Please design the support between the analyzer's metal chassis and its plastic tub, at each of the four feet. The tub's floor is 3 mm ABS. From its upper face to the chassis' flat underside is 6 mm. An M5 screw comes up from the rubber foot on the same axis, through the tub, and into a thread in the chassis.

The machine weighs 15 kg, so each place carries about 37 N, plus whatever the screw clamps. The chassis is lowered into the tub with the screws not yet in, and the supports must not wander while that happens. 1,200 a year.

This is a spacer in compression, so a plain ring will do. I rout it from 6 mm ABS sheet, which sets the height without machining the faces, and the screw's hole is drilled in the same setting. It must not be cut by laser: ABS this thick melts and chars, and its fumes contain hydrogen cyanide. ABS also bonds to the tub's floor, so all four pads are in place before the chassis comes down.

It is 22 mm across with a 5.5 mm hole, the normal clearance for M5. That leaves π/4 × (22² − 5.5²) = 356 mm² of bearing face. The machine's weight puts 0.1 MPa on it, so nearly all its strength is left for the screw's clamping. The broad ring also keeps the screw from drawing the thin floor up toward the chassis.

CAD program (CadQuery, mm):

```python
"""Foot pad. Glued in the tub; the chassis stands on it"""

import cadquery as cq

WALL = 3
FOOT_H = 28
CHASSIS_Z = 40
CHASSIS_T = 3
CLEARANCE = {2: 2.4, 2.5: 2.9, 3: 3.4, 4: 4.5, 5: 5.5}

pad = (
    cq.Workplane("XY")
    .circle(22 / 2)
    .circle(CLEARANCE[5] / 2)
    .extrude(CHASSIS_Z - CHASSIS_T - FOOT_H - WALL)
)

result = pad
```
